One housing is to serve both swivels of a water cannon, 200 a year. Heights are from its lower face, radii from the swivel's axis. It turns on two sealed stainless bearings, 95 mm outside, at 0 to 10 and 60 to 70 mm; each carries up to 9 kN. A stainless seal sleeve, 80 mm outside, sits at 79 to 105 mm, where the housing ends and a pipe flange joins: eleven M6 at steps of 30 degrees, with the empty step elsewhere on each swivel, and two 5 mm dowels, on a 118 mm circle, water at 14 bar. Below, a retaining plate needs five M6 on the same circle. A worm crosses at height 40, radius 60, in two 35 × 11 mm bearings, and thrusts with 3.3 kN. A motor and a cap close its ends, 45 mm either side, each with four M4 on a 38 mm square. Opposite, at radius 62, sits a switch block on two M4, 17 mm either side of its middle: as you face it, the right one at height 20 and the left one at 60. Its two 5 mm probes are 10 mm apart at height 25.5, above a 10 mm stop pin at 16.5.

A barrel with a box on one side and a pad on the other is a casting's shape, and 200 a year from one pattern pays for it. I use sand-cast A356, lying on its side round a core, with the box and pad drafted 1.5 degrees from the parting line.

The barrel is 108 mm outside, 6.5 mm thick round the bearings, between two 130 × 12 mm flanges that hold the screw circles. The upper one has twelve threads, so that the pipe's eleven screws fit on either swivel. The main bore is 95.04 mm, so the housing slides over both bearings once they are on their spigot. The worm's bore goes straight through the box in one cut, which keeps its two bearings in line.

A 3 mm weep hole at 73 mm, between upper bearing and seals, lets leaking water out before it builds up on the bearings. Its lower edge is 1.5 mm above the upper bearing, so with the axis upright that much water stands there, and the bearings have to be sealed and stainless. A grease port opens into the worm's box. Four M5 threads on the box's milled back can carry a bracket.

The model, in build123d:

```python
"""Swivel housing. The same for slew and elevation."""

from math import cos, dist, radians, sin
from build123d import *

FACE_GROOVE = (4, 2.4)  # ISO 3601 groove for a 3 mm cord
SWIVEL_L, SWIVEL_D, SWIVEL_FLANGE_D, SWIVEL_FLANGE_T, SWIVEL_PCD = 105, 108, 130, 12, 118
SWIVEL_BEARING = (75, 95, 10, 81)
SWIVEL_SPAN = 70
SWIVEL_FACE_RING = 88
LINER_D = 80
LINER_FROM = 79
WEEP_AT = 73
MODULE = 2
WHEEL_TEETH = 45
WORM_D = 30
WORM_AT, WORM_OFFSET = 40, (MODULE * WHEEL_TEETH + WORM_D) / 2
WORM_BEARING = (15, 35, 11, 22.7)
BOSS_HALF = 45
BOSS_SIDE = 52
SWITCH_PAD = 62
SWITCH_SCREWS = (20, 60)
STOP_PIN_AT = 16.5
STOP_PIN_D = 10
PROBES, PROBE_D = [(x, 25.5) for x in (-5, 5)], 5
PRESS, SLIP = 0.01, 0.02  # on the radius: a bearing seat's interference (k6, N7), and a slip fit's play
COARSE = {3: 0.5, 4: 0.7, 5: 0.8, 6: 1, 8: 1.25, 10: 1.5, 12: 1.75, 16: 2}  # ISO 261
UP, DOWN, REAR, FRONT, RIGHT, LEFT = (0, 0, 1), (0, 0, -1), (1, 0, 0), (-1, 0, 0), (0, 1, 0), (0, -1, 0)
CUT = Mode.SUBTRACT


def polar(r, angle, about=(0, 0)):
    return about[0] + r * cos(radians(angle)), about[1] + r * sin(radians(angle))


def bolt_circle(d, count, start=0):
    return [polar(d / 2, start + k * 360 / count) for k in range(count)]


def broken(profile):
    """The corners of a turned profile; one given as (r, z, c) is chamfered by c."""
    out = []
    for before, p, after in zip(profile[-1:] + profile[:-1], profile, profile[1:] + profile[:1]):
        out += [p] if len(p) == 2 else [tuple(p[i] + (q[i] - p[i]) * p[2] / dist(p[:2], q[:2]) for i in (0, 1)) for q in (before, after)]
    return out


def outline(points):
    """A flat face; a corner given as (x, y, r) is rounded."""
    points = [p for p, q in zip(points, points[1:] + points[:1]) if dist(p[:2], q[:2]) > 1e-6]
    if sum(p[0] * q[1] - p[1] * q[0] for p, q in zip(points, points[1:] + points[:1])) < 0:
        points = points[::-1]
    face = Face(Wire.make_polygon([p[:2] for p in points]))
    for p in points:
        if len(p) == 3 and p[2]:
            face = face.fillet_2d(p[2], [min(face.vertices(), key=lambda v: dist((v.X, v.Y), p[:2]))])
    return face


def oblong(x0, x1, y0, y1, r=0):
    return outline([(x0, y0, r), (x1, y0, r), (x1, y1, r), (x0, y1, r)])


def spun(profile):
    return Solid.revolve(Plane.XZ * outline(broken(profile)), 360, Axis.Z)


def turned(profile, at=Location(), mode=Mode.ADD):
    revolve(at * (Plane.XZ * outline(broken(profile))), Axis.Z.located(at), mode=mode)


def prism(face, a, b, plane=Plane.XY, mode=Mode.ADD):
    extrude(plane.offset(a) * face, b - a, dir=plane.z_dir, mode=mode)


def block(x0, x1, y0, y1, z0, z1, r=0, mode=Mode.ADD):
    prism(oblong(x0, x1, y0, y1, r), z0, z1, mode=mode)


def drilled(d, places, way, depth):
    add([Solid.make_cylinder(d / 2, depth, Plane(place, z_dir=way)) for place in places], mode=CUT)


def tapped(d, places, way, depth):
    """Blind threads, each with its tap drill three pitches deeper."""
    core, floor = round(d - COARSE[d] + 0.01, 1) / 2, depth + 3 * COARSE[d]
    hole = spun([(0, 0), (d / 2, 0), (d / 2, depth), (core, depth), (core, floor), (0, floor + 0.6 * core)])
    add([Plane(place, z_dir=way) * hole for place in places], mode=CUT)


def level(places, z):
    return [(x, y, z) for x, y in places]


def ring(bore, outside, z0, z1, edge=0):
    return [(r / 2, z, edge)[:3 if edge and r else 2] for r, z in ((bore, z0), (outside, z0), (outside, z1), (bore, z1))]


def both_ends(half):
    """A profile that is the same on both sides of z = 0."""
    return half + [(p[0], -p[1], *p[2:]) for p in half[::-1]]


def face_groove(d, at=Location()):
    """For an O-ring, in the face z = 0 of metal that lies above it."""
    turned(ring(d - FACE_GROOVE[0], d + FACE_GROOVE[0], 0, FACE_GROOVE[1]), at, CUT)


SEAT_R = SWIVEL_BEARING[0] / 2
RETAINER_SCREWS = [polar(SWIVEL_PCD / 2, a) for a in (-120, -60, 0, 60, 120)]
BOSS_HOLES = [(u, v) for u in (-19, 19) for v in (-19, 19)]
FLANGE_SCREWS, FLANGE_DOWELS = bolt_circle(SWIVEL_PCD, 12), bolt_circle(SWIVEL_PCD, 2, 15)
BOSS_BACK = WORM_OFFSET + BOSS_SIDE / 2 - 1
PLATE_SCREWS = [(x, WORM_AT + z) for x in (-15, 15) for z in (-17, 17)]
WORM_BORE = WORM_BEARING[1] - 2 * PRESS
GREASE_AT = (0, -BOSS_BACK, WORM_AT - 6)
SWITCH_HOLES = list(zip((-17, 17), SWITCH_SCREWS))
HOUSING_BORE = [(LINER_D / 2, SWIVEL_L, 0.5), (LINER_D / 2, LINER_FROM), (SEAT_R + 1.2, LINER_FROM), (SEAT_R + 1.2, SWIVEL_SPAN + 6), (44.5, SWIVEL_SPAN + 6), (44.5, SWIVEL_SPAN),
                (SWIVEL_BEARING[1] / 2 + SLIP, SWIVEL_SPAN), (SWIVEL_BEARING[1] / 2 + SLIP, 0, 0.5)]  # it slides over both outer rings
HOUSING_SKIN = [(SWIVEL_FLANGE_D / 2, SWIVEL_FLANGE_T), (SWIVEL_D / 2 + 1.5, SWIVEL_FLANGE_T + 1), (SWIVEL_D / 2, SWIVEL_FLANGE_T + 3),
                (SWIVEL_D / 2, SWIVEL_L - SWIVEL_FLANGE_T - 3), (SWIVEL_D / 2 + 1.5, SWIVEL_L - SWIVEL_FLANGE_T - 1), (SWIVEL_FLANGE_D / 2, SWIVEL_L - SWIVEL_FLANGE_T)]


def housing_bosses(stock=2):
    """The worm's box on the -y side and the switch's pad on the +y side as cast, both drafted from x = 0."""
    with BuildPart() as bosses:
        turned(ring(100, SWIVEL_FLANGE_D, SWIVEL_FLANGE_T - 1, 2 * SWIVEL_FLANGE_T))
        gusset = both_ends([(-100, BOSS_HALF + stock), (18 - WORM_OFFSET, BOSS_HALF + stock), (20 - WORM_OFFSET, BOSS_HALF), (23 - WORM_OFFSET, BOSS_HALF), (24 - WORM_OFFSET, 10)])
        prism(outline([(x, y) for y, x in gusset]), 0, SWIVEL_L, mode=Mode.INTERSECT)
        with BuildSketch(Plane.YZ):
            with Locations((-WORM_OFFSET - stock / 2, WORM_AT)):
                RectangleRounded(BOSS_SIDE + 2 + stock, BOSS_SIDE + 2, 10)
        extrude(amount=BOSS_HALF + stock, both=True, taper=1.5)
        with BuildSketch(Plane.YZ):
            add(oblong(40, SWITCH_PAD + 2 + stock, SWITCH_SCREWS[0] - 14, SWITCH_SCREWS[1] + 8, 3))
        extrude(amount=22, both=True, taper=1.5)
    return bosses.part


with BuildPart() as housing:
    turned([(0, 0), (SWIVEL_FLANGE_D / 2, 0), *HOUSING_SKIN, (SWIVEL_FLANGE_D / 2, SWIVEL_L), (0, SWIVEL_L)])
    add(housing_bosses())
    turned([(0, 0), (0, SWIVEL_L), *broken([(60, SWIVEL_L), *HOUSING_BORE, (60, 0)])[1:-1]], mode=CUT)
    block(-50, 50, -100, -BOSS_BACK, 0, SWIVEL_L, mode=CUT)
    block(-50, 50, SWITCH_PAD, 100, 0, SWITCH_SCREWS[1] + 12, mode=CUT)
    drilled(WORM_BORE, [(-BOSS_HALF, -WORM_OFFSET, WORM_AT)], REAR, 2 * BOSS_HALF)
    for end in (-1, 1):
        block(*sorted((end * BOSS_HALF, end * 70)), -100, BOSS_SIDE / 2 - WORM_OFFSET, SWIVEL_FLANGE_T + 2, WORM_AT + BOSS_SIDE / 2 + 2, mode=CUT)
        tapped(4, [(end * BOSS_HALF, u - WORM_OFFSET, WORM_AT + v) for u, v in BOSS_HOLES], (-end, 0, 0), 8)
    face_groove(SWIVEL_FACE_RING, Pos(0, 0, SWIVEL_L) * Rot(180, 0, 0))
    tapped(6, level(RETAINER_SCREWS, 0), UP, SWIVEL_FLANGE_T + 2)
    tapped(6, level(FLANGE_SCREWS, SWIVEL_L), DOWN, SWIVEL_FLANGE_T + 2)
    tapped(5, [(x, -BOSS_BACK, z) for x, z in PLATE_SCREWS], RIGHT, 9)
    drilled(6, [GREASE_AT], RIGHT, BOSS_BACK - WORM_OFFSET)
    tapped(4, [(x, SWITCH_PAD, z) for x, z in SWITCH_HOLES], LEFT, 7)
    drilled(STOP_PIN_D, [(0, SWITCH_PAD, STOP_PIN_AT)], LEFT, 20)
    drilled(PROBE_D + 0.2, [(x, SWITCH_PAD, z) for x, z in PROBES], LEFT, 20)
    drilled(5, level(FLANGE_DOWELS, SWIVEL_L), DOWN, SWIVEL_FLANGE_T + 2)
    drilled(3, [(SWIVEL_D / 2, 0, WEEP_AT)], FRONT, 12)  # drains what passes the seals

result = housing.part
```
